An indoor surge protector needs a front cover, 20,000 a year, that opens at least 160°, is earthed through its hinges and shows six lamps while shut. With x from the middle of the box and z up from its underside, the box is 177.4 mm wide and 241 mm high, the cover stops on rails at x ±76 to ±84.5, 3 mm in front of the box's edges, and the lamps lie at x -13.1, 19.3 and 51.7, z 113.8 and 153.4. It turns on two 3.1 mm pins at x -92.4, 17.5 mm behind its inner face, above fixed knuckles 16.5 mm long with tops at z 51.5 and 189.5, and carries a latch, x 28 to 62 and 24.5 mm wide about z 62, that slides 3.3 mm toward the hinge against a 5 mm coil spring starting at x 63.5, its axis 5.5 mm behind the cover's inner face, and holds 54 N.

I make the cover as a shallow steel pan, blanked and then folded, because steel carries the earth into the hinge pins. Rims 15 mm deep stiffen the sheet and reach past the box's edges with 1 mm of room at top, bottom and right.

Both hinge knuckles are curled from the left rim, so no hinge part is added. Their bore is 3.4 mm, which leaves 0.3 mm for turning. Its 1.7 mm radius is just over one thickness of the 1.52 mm sheet. The rim is notched 2.5 mm deep around the fixed knuckles.

The latch opening is 37.3 × 25 mm: 34 mm of latch plus 3.3 mm of travel, with 0.25 mm of play at each side. Beside it an 8 mm wide tab is bent inward as the spring's seat, and a 0.9 mm pip keeps the spring centred. Relief cuts free the tab at its bend.

Six 3.6 mm sight holes lie on the lamps' axes. The bottom rim has a 4 mm drain hole. The door is powder coated except in its knuckles, which must conduct.

CAD program (FreeCAD, mm):

```python
"""Door."""

import math

import FreeCAD as App
import Part
from FreeCAD import Vector

T, R = 1.21, 1.2  # 18 gauge steel, inner bend radius
BEND = T + R
W, H = 175, 241
PANEL_Y, RECESS = 18, 21
DOOR_T = 1.52  # door and hinge leaves are 16 gauge
DOOR_Y = PANEL_Y - RECESS  # its inner face shuts on the dead front's rails
HINGE_OFF, HINGE_Y, HINGE_Z = 4.9, 14.5, (51.5, H - 51.5)
HINGE_X = -W / 2 - HINGE_OFF
KNUCKLE_L, CURL = 16.5, 270
PIN_D = 3.1
DOOR_BORE = PIN_D + 0.3
DOOR_X, DOOR_Z, DOOR_RIM = (HINGE_X - DOOR_BORE / 2, W / 2 + T + 1), (-1, H + 1), 15  # inside
DOOR_EAR, NOTCH_Z, NOTCH_D = 1, (-20, 24), 2.5
SIGHT_D, DRAIN_D, DRAIN_Y = 3.6, 4, 8
LATCH_Z = 62
LATCH_W = 24.5
LATCH_TRAVEL = 3.3
POCKET_X = (28, 62)
LATCH_PLAY = 0.25
LATCH_SPRING_Y, DOOR_TAB_W, DOOR_TAB_H = 5.5, 8, 9.5
PIP_D = 3.4
DOOR_PIP = 0.9
PITCH, MID_X, MID_Z = 32.4, 19.3, 133.6
BAYS = (-PITCH, 0, PITCH)
LAMP_Z = 19.8
SIDES = (-1, 1)


def span(size, middle=0):
    return middle - size / 2, middle + size / 2


def rect(u, v, r=0):
    return [(u[0], v[0], r), (u[1], v[0], r), (u[1], v[1], r), (u[0], v[1], r)]


def bent(path, t=T, r=R):
    """Section of a strip that is bent along this middle line."""
    points = [Vector(p[0], p[1], 0) for p in path]
    ways = [(b - a).normalize() for a, b in zip(points, points[1:])]
    left, right = [], []
    for p, a, b in zip(points, ways[:1] + ways, ways + ways[-1:]):
        out = Vector(0, 0, 1).cross(a + b) * (t / 2 / (1 + a.dot(b)))
        radii = (0, 0) if a is b else (r, r + t) if a.cross(b).z > 0 else (r + t, r)
        left.append(((p + out).x, (p + out).y, radii[0]))
        right.append(((p - out).x, (p - out).y, radii[1]))
    return right + left[::-1]


def point(axis, at, u, v):
    """Point on a plane square to an axis. X: (y, z); Y: (x, z); Z: (x, y)."""
    return {"X": Vector(at, u, v), "Y": Vector(u, at, v), "Z": Vector(u, v, at)}[axis]


def pad(axis, reach, corners):
    """Draws corners (u, v, radius) and extrudes them from one level on the axis to another."""
    points = [point(axis, reach[0], u, v) for u, v, r in corners]
    edges, ends = [], []
    for i, p in enumerate(points):
        r = corners[i][2]
        if not r:
            ends.append((p, p, None))
            continue
        a = (points[i - 1] - p).normalize()
        b = (points[(i + 1) % len(points)] - p).normalize()
        half = a.getAngle(b) / 2
        setback = r / math.tan(half)
        middle = p + (a + b).normalize() * (r / math.sin(half) - r)
        ends.append((p + a * setback, p + b * setback, middle))
    for i, (start, end, middle) in enumerate(ends):
        if middle is not None:
            edges.append(Part.Arc(start, middle, end).toShape())
        edges.append(Part.LineSegment(end, ends[(i + 1) % len(ends)][0]).toShape())
    way = point(axis, reach[1], 0, 0) - point(axis, reach[0], 0, 0)
    return Part.Face(Part.Wire(edges)).extrude(way)


def rounds(axis, reach, places, d):
    """Round bosses or holes, from one level on the axis to another."""
    way = point(axis, reach[1], 0, 0) - point(axis, reach[0], 0, 0)
    return [Part.makeCylinder(d / 2, way.Length, point(axis, reach[0], u, v), way) for u, v in places]


def knuckle(at, bore, start):
    """Hinge knuckle that is curled clockwise from the direction start."""
    inner, outer = at + start * (bore / 2), at + start * (bore / 2 + DOOR_T)
    up = Vector(0, 0, KNUCKLE_L)
    section = Part.Face(Part.makePolygon([inner, outer, outer + up, inner + up, inner]))
    return section.revolve(at, Vector(0, 0, -1), CURL)


SKIN = DOOR_T / 2
DOOR_ACROSS, DOOR_UPWARD = ([(a - SKIN, DOOR_RIM), (a - SKIN, -SKIN), (b + SKIN, -SKIN), (b + SKIN, DOOR_RIM)]
                            for a, b in (DOOR_X, DOOR_Z))
DOOR_TAB = [(POCKET_X[1] + 2 * BEND, -SKIN), (POCKET_X[1] + SKIN, -SKIN), (POCKET_X[1] + SKIN, DOOR_TAB_H)]
SIGHT_HOLES = [(MID_X + bay, MID_Z + s * LAMP_Z) for bay in BAYS for s in SIDES]
LATCH_HOLE = (POCKET_X[0] - LATCH_TRAVEL, POCKET_X[1]), span(LATCH_W + 2 * LATCH_PLAY, LATCH_Z)
TAB_RELIEF = (POCKET_X[1], POCKET_X[1] + R + 2 * DOOR_T), span(DOOR_TAB_W + 4, LATCH_Z)

(x0, x1), (z0, z1) = DOOR_X, DOOR_Z
door = pad("Z", (z0 + R, z1 - R), bent(DOOR_ACROSS, DOOR_T))
door = door.fuse(pad("X", (x0 + R, x1 - R), bent([p[::-1] for p in DOOR_UPWARD], DOOR_T)))
gap = R - DOOR_EAR  # ears on the rims close the corners
for x in ((x0 - DOOR_T, x0), (x1, x1 + DOOR_T)):
    door = door.fuse(pad("Y", (R, DOOR_RIM), rect(x, (z0 + gap, z1 - gap))))
for z in ((z0 - DOOR_T, z0), (z1, z1 + DOOR_T)):
    door = door.fuse(pad("Y", (R, DOOR_RIM), rect((x0 + gap, x1 - gap), z)))
door = door.removeSplitter()
for z in HINGE_Z:
    door = door.cut(pad("X", (x0 - DOOR_T, x0), rect(span(2 * NOTCH_D, DOOR_RIM), [z + n for n in NOTCH_Z], 1)))
    door = door.fuse(pad("X", (x0 - DOOR_T, x0), rect((R, HINGE_Y - DOOR_Y), (z, z + KNUCKLE_L))))
    door = door.fuse(knuckle(Vector(HINGE_X, HINGE_Y - DOOR_Y, z), DOOR_BORE, Vector(-1, 0, 0)))
    door = door.removeSplitter()
door = door.cut(pad("Y", (-DOOR_T, 0), rect(*LATCH_HOLE)))
door = door.cut(pad("Y", (-DOOR_T, 0), rect(*TAB_RELIEF)))
door = door.fuse(pad("Z", span(DOOR_TAB_W, LATCH_Z), bent(DOOR_TAB, DOOR_T)))  # seat of the latch spring
pip = [(LATCH_SPRING_Y, LATCH_Z)]
door = door.fuse(rounds("X", (POCKET_X[1] + DOOR_T, POCKET_X[1] + DOOR_T + DOOR_PIP), pip, PIP_D))
door = door.cut(rounds("X", (POCKET_X[1], POCKET_X[1] + DOOR_PIP), pip, PIP_D))
door = door.cut(rounds("Y", (-DOOR_T, 0), SIGHT_HOLES, SIGHT_D))
door = door.cut(rounds("Z", (z0 - DOOR_T, z0), [((x0 + x1) / 2, DRAIN_Y)], DRAIN_D))

result = door.removeSplitter()
Part.show(result)
```
